- Job: cover the turning head of a robot's laser scanner and let its laser and camera look out.
- Datum: the spin axis, and the top face of the rotor plate below. The view is along +x; mm.
- Rotor: outer radius 32.5. A locating rim of outer radius 30.75 stands 2.5 high and is open under the lenses. Two 2.4 holes pass its 2 mm plate at (0, ±20.7).
- Ranging module on the rotor: 29 wide and 10 high. Its lens tubes end at x = 27; they span y = -12 to 12.3 and reach 9.35 high.
- Fixed guard around the head: its roof is 15.9 up, its posts start at radius 33.3.
- Motion: 330 rpm, continuous, indoors.
- Quantity: 50,000 a year.

The cap turns inside a fixed guard, so it must be round, light and true. It is an ABS moulding with 1.6 mm of wall and roof. Its outer radius of 32.5 matches the rotor and leaves 0.8 mm to the posts. The top at 14.3 leaves 1.6 mm under the guard's roof.

The skirt's inner radius of 30.9 fits round the rotor's rim with 0.15 mm to spare, which centres the cap. Two 5 mm posts reach down to the plate and take 2.2 mm thread-forming screws from below, so no screw shows. They carry the cap; the skirt stops 0.6 mm above the plate and can't rock on it.

The lens window is 30 mm wide and ends 9.6 mm above the plate, just over the lens tubes. It is open at the bottom edge, so the mould's core forms it without a slide.

The model, in OpenSCAD:

```openscad
// Scanner cap. It turns about z; the top face of the rotor plate is at z = 81.7, and the view is turned 130 degrees from +x toward +y.

$fn = 192;
eps = 0.01;

DRAFT = 1;
SMALL_BOSS = 5;
SMALL_PILOT = 1.7;
HEIGHT = 100;
HEAD_R = 32.5;
HEAD_SEAM = 82;
LENS_ANGLE = 130;
LENS_Z = 86.8;
HEAD_SCREWS = [[0, 20.7], [0, -20.7]];

top = HEIGHT - 4;

function unit(v) = v / norm(v);

// Arc of radius r that rounds the corner p between its neighbours a and b.
function fillet(a, p, b, r, steps = 24) =
    let (
        u = unit(a - p),
        v = unit(b - p),
        angle = acos(u * v),
        centre = p + unit(u + v) * r / sin(angle / 2),
        first = p + u * r / tan(angle / 2) - centre,
        start = atan2(first.y, first.x),
        sweep = sign(cross(p - a, b - p)) * (180 - angle)
    )
    [for (i = [0 : steps])
        let (t = start + sweep * i / steps)
        centre + r * [cos(t), sin(t)]];

// A round boss of diameter d at the level wide, narrowing downward.
module peg(d, wide, narrow, draft = DRAFT) {
    translate([0, 0, narrow])
        cylinder(
            h = wide - narrow + eps,
            r1 = d / 2 - (wide - narrow) * tan(draft),
            r2 = d / 2 + eps * tan(draft)
        );
}

// Hole for a thread-forming screw, with a lead-in.
module pilot(mouth, floor_z, d) {
    rotate_extrude()
        polygon([
            [0, mouth - eps],
            [d / 2 + 0.35 + eps, mouth - eps],
            [d / 2 + 0.05, mouth + 0.3],
            [d / 2 + 0.05 - (floor_z - mouth) / 110, floor_z],
            [0, floor_z]
        ]);
}

module on_head(places) {
    rotate([0, 0, LENS_ANGLE])
        for (p = places)
            translate(p)
                children();
}

// for laser and camera
module lens_window() {
    size = [20, 30];
    height = LENS_Z + 4.5 - HEAD_SEAM;
    inset = height * tan(DRAFT);

    rotate([0, 0, LENS_ANGLE])
        translate([30, 0, HEAD_SEAM])
            linear_extrude(
                height = height,
                scale = [1 - 2 * inset / size.x, 1 - 2 * inset / size.y]
            )
                square(size, center = true);
}

module shell() {
    outer_foot = [HEAD_R, HEAD_SEAM + 0.3];
    outer_corner = [HEAD_R - 0.25, top];
    top_centre = [0, top];
    under_centre = [0, top - 1.6];
    inner_corner = [HEAD_R - 1.8, top - 1.6];
    inner_step = [HEAD_R - 1.6, HEAD_SEAM + 2.5];
    inner_foot = [HEAD_R - 1.6, HEAD_SEAM + 0.3];

    rotate_extrude()
        polygon(concat(
            [outer_foot],
            fillet(outer_foot, outer_corner, top_centre, 2),
            [top_centre, under_centre],
            fillet(under_centre, inner_corner, inner_step, 0.8),
            [inner_step, inner_foot]
        ));
}

module cap() {
    difference() {
        union() {
            difference() {
                shell();
                lens_window();
            }
            on_head(HEAD_SCREWS)
                peg(SMALL_BOSS, top - 1.6, HEAD_SEAM - 0.3, draft = 0.5);
        }
        on_head(HEAD_SCREWS)
            pilot(HEAD_SEAM - 0.3, top - 1.6, SMALL_PILOT);
    }
}

cap();
```
